- What it does: closes a drone's computer box below, carries computer and camera, and joins the landing gear to the box. Datum: craft axis, y rearward.
- Landing gear: four hexagonal standoffs, 5 mm across flats, M3, at (±32, ±44). In a hard landing one pushes up with 32 N.
- Computer on top: M2.5 holes at (±24.5, -39) and (±24.5, 19).
- Camera below: M2 holes at (±10.5, 86) and (±10.5, 98.5); 3 g.
- Walls, 2 mm thick: sides at x = ±39, 113 mm long, each with an M2.5 screw at y = 0; ends at y = ±53, with a screw at x = 0 and 10 x 2 mm tabs at x = ±20.
- Leads pass down at (-32, 6) and (32, 28), in bundles up to 4 mm thick and 15 wide along y.
- Dry air, up to 35 °C; the computer gives off 7 W.
- One a year, light.

All the interfaces lie in one plane, so this is one sheet of ABS, 2 mm thick. It is milled with a 2 mm cutter, and the corners of the tab slots are filed square; a laser would melt the edges and give off hydrogen cyanide. The sheet insulates the computer's underside and weighs well under half as much as aluminium of the same thickness.

The standoffs stand 6 mm inside the side walls, which keeps bending local. A push of 32 N x 6 mm over a strip about 12 mm wide, less the 3.4 mm screw hole, gives 192 / (8.6 x 2² / 6) = 33 MPa. ABS bears about 40 MPa, so I would not go thinner.

The camera needs a place far behind the box. A tail of the same sheet tapers from 40 to 28 mm and ends at y = 102, so no bracket is needed.

Two large windows under the computer save mass and let air in. Slots of 19 x 5 mm pass the leads. Tab slots have 0.3 mm of play, and round ears surround the side screws.

The model, in OpenSCAD:

```openscad
// Box floor.

$fn = 96;

CLEAR_M2 = 2.4;
CLEAR_M25 = 2.9;
CLEAR_M3 = 3.4;
STANDOFF_X = 32;
STANDOFF_Y = 44;
BOX_W = 80;
BOX_L = 113;
PANEL_T = 2;
END_Y = 53;
TAB_W = 10;
TAB_X = 20;
TAB_PLAY = 0.3;
LEDGE_L = 94;
T_EAR = 3.5;
FLOOR_SLOTS = [[-32, 6], [32, 28]];
FLOOR_WINDOWS = [[0, -17, 42, 38, 10], [0, 19, 39, 26, 10]];  // x, y, width, length, corner
COMPUTER_HOLES = [for (x = [-24.5, 24.5], y = [-39, 19]) [x, y]];  // M2.5 on 58 x 49
CAMERA_Y = 86;
CAMERA_HOLES = [for (x = [-10.5, 10.5], y = [0, 12.5]) [x, y]];
TAIL_ROOT = 40;
TAIL_W = 28;
TAIL_END = 102;
INNER_W = BOX_W - 2 * PANEL_T;
eps = 0.01;

function corners(x, y) = [[-x, -y], [x, -y], [x, y], [-x, y]];

module rounded(width, length, corner) {
    offset(r = corner)
        square([width - 2 * corner, length - 2 * corner], center = true);
}

module holes(points, diameter) {
    for (p = points)
        translate(p) circle(d = diameter);
}

// Rounded openings, each [x, y, width, length, corner].
module windows(rows) {
    for (w = rows)
        translate([w[0], w[1]]) rounded(w[2], w[3], w[4]);
}

module slot(length, width) {
    hull()
        for (y = [-1, 1])
            translate([0, y * (length - width) / 2]) circle(d = width);
}

// The floor without its tail: ledges under the side walls, slots for the end
// walls' tabs, and a screw hole at the middle of each wall.
module cover_outline() {
    side = (BOX_W - PANEL_T) / 2;
    difference() {
        union() {
            // Round the inner corners at the ends of the ledges
            offset(r = -1.2) offset(delta = 1.2) {
                square([BOX_W, LEDGE_L], center = true);
                rounded(INNER_W, BOX_L, 1);
            }
            holes([[-side, 0], [side, 0]], 2 * T_EAR);
        }
        for (p = corners(TAB_X, END_Y))
            translate(p)
                square([TAB_W + TAB_PLAY, PANEL_T + TAB_PLAY], center = true);
        holes([[0, -END_Y], [0, END_Y], [-side, 0], [side, 0]], CLEAR_M25);
    }
}

// Tapers from the floor's edge to a straight end with rounded corners.
module tail_outline() {
    root_y = BOX_L / 2;
    polygon([
        [-TAIL_ROOT / 2, root_y - eps], [TAIL_ROOT / 2, root_y - eps],
        [TAIL_ROOT / 2, root_y], [TAIL_W / 2, CAMERA_Y],
        [-TAIL_W / 2, CAMERA_Y], [-TAIL_ROOT / 2, root_y]
    ]);
    translate([0, (root_y + TAIL_END) / 2])
        rounded(TAIL_W, TAIL_END - root_y, 3);
}

linear_extrude(PANEL_T)
    difference() {
        union() {
            cover_outline();
            tail_outline();
        }
        translate([0, CAMERA_Y]) holes(CAMERA_HOLES, CLEAR_M2);
        holes(corners(STANDOFF_X, STANDOFF_Y), CLEAR_M3);
        holes(COMPUTER_HOLES, CLEAR_M25);
        for (p = FLOOR_SLOTS)
            translate(p) slot(19, 5);
        windows(FLOOR_WINDOWS);
    }
```
